Design the floor of a drone's payload bay. The load, up to 8 kg, stands on it and is held by four M3 screws from above on a 180 mm square about the bay's middle. In the worst gust, safety factor included, it presses with 450 N. A camera may look down through a 50 mm opening at the middle.

Two upright bulkheads, 3 mm thick and 243 mm apart, carry the floor at front and back. Each has two slots 24.2 mm wide, centred 80 mm either side of the middle and cut to suit the floor's thickness. The curved flanks leave about 230 mm at the narrowest point and are not there to carry it. Weight matters; 200 are needed each year.

The floor spans between two bulkheads, with the screws 31.5 mm from each. Half the gust load, 225 N, bends it with 225 x 31.5 = 7.1 N m. At a 50 mm camera opening 170 mm of width is left. In 3 mm plywood that section has 255 mm³, so the stress is 28 MPa, which good birch plywood bears as a rare load if its face grain runs from bulkhead to bulkhead. Across the grain it would break, so the sheet must lie that way round on the laser.

The camera opening is therefore no wider than the 50 mm asked for. One of 100 mm would leave only 120 mm of width and 180 mm³, and the stress would rise to 39 MPa.

Plywood is light, bonds to the bulkheads at both ends, and comes off the laser finished but for varnish. The plate is 220 x 243 mm and stays clear of the flanks. Two tabs at each end, 24 mm wide and 3 mm long, fill the bulkheads' slots and set its height while the glue cures. The four 4 mm holes take M3 tee nuts from below, so the load can be changed from above.

The part in CadQuery (millimetres):

```python
"""Bay floor. Floor of the 240 x 240 x 200 payload bay; the load is screwed to its four nuts, and a camera looks down through floor and belly.

x runs across the bay and y forward; the bay's middle lies at x = 0, y = 1256.5, and the floor's underside at z = 0.
"""

import cadquery as cq

PLY = 3
BAY_Y = (1132, 1378)
TAB = 24
NUT_HOLE = 4
FLOOR_TAB_X = 80
CAMERA_D = 50

BAY_MIDDLE = (0, (BAY_Y[0] + PLY + BAY_Y[1]) / 2)

length = BAY_Y[1] - BAY_Y[0] - PLY

result = (
    cq.Workplane("XY", origin=(*BAY_MIDDLE, 0))
    .rect(220, length)
    .circle(CAMERA_D / 2)
    .extrude(PLY)
    .pushPoints([(FLOOR_TAB_X, 0), (-FLOOR_TAB_X, 0)])
    .rect(TAB, length + 2 * PLY)
    .extrude(PLY)
    .rarray(180, 180, 2, 2)
    .circle(NUT_HOLE / 2)
    .cutThruAll()
)
```
